- One of two rails from which a drone's drop-in battery hangs.
- Datum: the underside of the battery's lugs, and the battery's side face.
- The rail spans 143 mm between two parallel frame walls, 11 and 12 mm thick. Each has a 5.5 mm hole, 6 mm below the datum and 8 mm out from the battery's side.
- From the first wall, the 11 mm one, a flange stands out under the rail, 13 mm below the datum. The corner between them has a 2 mm radius.
- The lugs reach 10 mm out from the battery. They rest 31 to 57 mm and 102 to 128 mm from the first wall.
- A sprung catch on the battery reaches 2.5 mm out from its side and hooks under the rail, 12.3 mm below the datum.
- Load: half of a 10.2 kg battery, doubled in a hard landing, so 100 N.
- Outdoors, wet, with spray chemicals.
- 2,000 a year.

The battery settles the height. Its catch closes 12.3 mm under the lugs, so a bar 12 mm high leaves 0.3 mm of play before it is coated. I make the bar 15 mm wide and centre it on the wall holes. Its inner edge then stands 0.5 mm off the battery, the lugs rest on it for 9.5 mm, and the catch hooks 2 mm under it.

Strength hardly matters. Two lug loads of 50 N, 44 and 28 mm from the walls, give some 2 N m, or 6 MPa in this section. So there is no reason for a special profile: flat 6061-T6 bar is sawn to 143 mm and powder-coated against the chemicals. The coat, about 0.07 mm on each face, takes 0.14 mm of the catch's play and leaves 0.16 mm. So the bar must be cold-drawn, within 0.1 mm in height; an extruded one can be 0.2 mm too high, and the catch wouldn't close.

An M5 thread, 12 mm deep, in the middle of each end takes a screw through each wall. The top and bottom stay free of holes and heads, where the lugs and the catch slide.

The top and bottom edges of both ends have a 1.5 mm chamfer. The bar's underside lies 1 mm above the flange, so a sharp lower edge would meet the 2 mm radius in the corner and hold the end 0.27 mm off the first wall. With the chamfer, the flat of the end starts 2.5 mm above the flange, 0.5 mm clear of the radius; the bar can drop only 0.25 mm in its screw holes. All four edges have it, so that the bar fits either way round.

The part in build123d (millimetres):

```python
"""Battery rail.

The origin is the middle of the rail's end at the first wall, 6 mm below the lugs' underside and 8 mm out from the battery's side.
y runs along the rail, and z up. BULKHEAD_Y and MID_Y are counted from the airframe's middle.
"""

from collections import namedtuple
from math import radians, tan
from build123d import *

BULKHEAD_Y = -232
CROSS_WALL = 3
MID_Y = -80
MID_BACK = 6
RAIL_W = 15
RAIL_H = 12
RAIL_CHAMFER = 1.5  # clears the 2 mm radius between the first wall and its flange
PITCHES = {3: 0.5, 4: 0.7, 5: 0.8, 6: 1, 8: 1.25, 10: 1, 12: 1.5, 24: 1.5}
CUT = Mode.SUBTRACT
UP = (0, 0, 1)
OUT = (1, 0, 0)
LEFT = (0, 1, 0)
RIGHT = (0, -1, 0)
Bore = namedtuple("Bore", "at along d depth thread thread_depth reamed", defaults=(0, 0, False))


def tapped(at, along, thread, length):
    return Bore(at, along, round(thread - PITCHES[thread], 2), length + 2.5 * PITCHES[thread], thread, length)


def outline(points):
    """A sketch through corners (u, v) or (u, v, radius)."""
    with BuildSketch() as sketch:
        Polygon(*[p[:2] for p in points], align=None)
        for p in points:
            if len(p) > 2 and p[2]:
                fillet(sketch.vertices().sort_by_distance((p[0], p[1], 0))[0], p[2])
    return sketch.sketch


def inset(points, by):
    """The outline with its edges moved inward, all by one distance or each by its own."""
    count = len(points)
    moves = by if isinstance(by, (list, tuple)) else [by] * count
    corners = [Vector(*p[:2]) for p in points]
    hand = 1 if sum(a.cross(b).Z for a, b in zip(corners, corners[1:] + corners[:1])) > 0 else -1
    ways = [(b - a).normalized() for a, b in zip(corners, corners[1:] + corners[:1])]
    moved = []
    for k, corner in enumerate(corners):
        turn = hand * ways[k - 1].cross(ways[k]).Z
        p = corner + (ways[k] * moves[k - 1] - ways[k - 1] * moves[k]) / turn
        radius = max(points[k][2] - min(moves[k - 1], moves[k]) * (1 if turn > 0 else -1), 0.5) if len(points[k]) > 2 and points[k][2] else 0
        moved.append((p.X, p.Y, radius))
    return moved


def box(u0, u1, v0, v1, radius=0):
    return [(u0, v0, radius), (u1, v0, radius), (u1, v1, radius), (u0, v1, radius)]


def across(axis, at):
    """The sketch plane square to an axis: X shows (y, z), Y shows (x, z), Z shows (x, y)."""
    return {"X": Plane.YZ.offset(at), "Y": Plane.XZ.offset(-at), "Z": Plane.XY.offset(at)}[axis]


def lofted(axis, sections, mode=Mode.ADD):
    return loft([across(axis, at) * outline(points) for at, points in sections], ruled=True, mode=mode)


def prism(axis, points, start, end, draft=0, mode=Mode.ADD):
    """An extrusion along an axis; with draft it narrows toward its end."""
    if draft:
        return lofted(axis, [(start, points), (end, inset(points, abs(end - start) * tan(radians(draft))))], mode)
    return extrude(across(axis, start) * outline(points), end - start, dir={"X": OUT, "Y": LEFT, "Z": UP}[axis], mode=mode)


def turned(points, at=(0, 0, 0), along=UP, mode=Mode.ADD):
    """A body of revolution through corners (radius, height)."""
    axes = Plane(at, z_dir=along)
    return revolve(Plane(at, x_dir=axes.x_dir, z_dir=-axes.y_dir) * outline(points), Axis(at, along), mode=mode)


def drill(holes):
    """Holes with the drill's point; threads stand at their major diameter."""
    for h in holes:
        mouth = [(h.thread / 2, -0.5), (h.thread / 2, h.thread_depth), (h.d / 2, h.thread_depth)] if h.thread else [(h.d / 2, -0.5)]
        turned([(0, -0.5), *mouth, (h.d / 2, h.depth), (0, h.depth + 0.3 * h.d)], h.at, h.along, CUT)


RAIL_L = MID_Y - MID_BACK - BULKHEAD_Y - CROSS_WALL
RAIL_HOLES = [tapped((0, 0, 0), LEFT, 5, 12), tapped((0, RAIL_L, 0), RIGHT, 5, 12)]

with BuildPart() as rail:
    prism("Y", box(-RAIL_W / 2, RAIL_W / 2, -RAIL_H / 2, RAIL_H / 2), 0, RAIL_L)
    chamfer(rail.edges().filter_by(Axis.X), RAIL_CHAMFER)  # the top and bottom edges of both ends
    drill(RAIL_HOLES)

result = rail.part
```
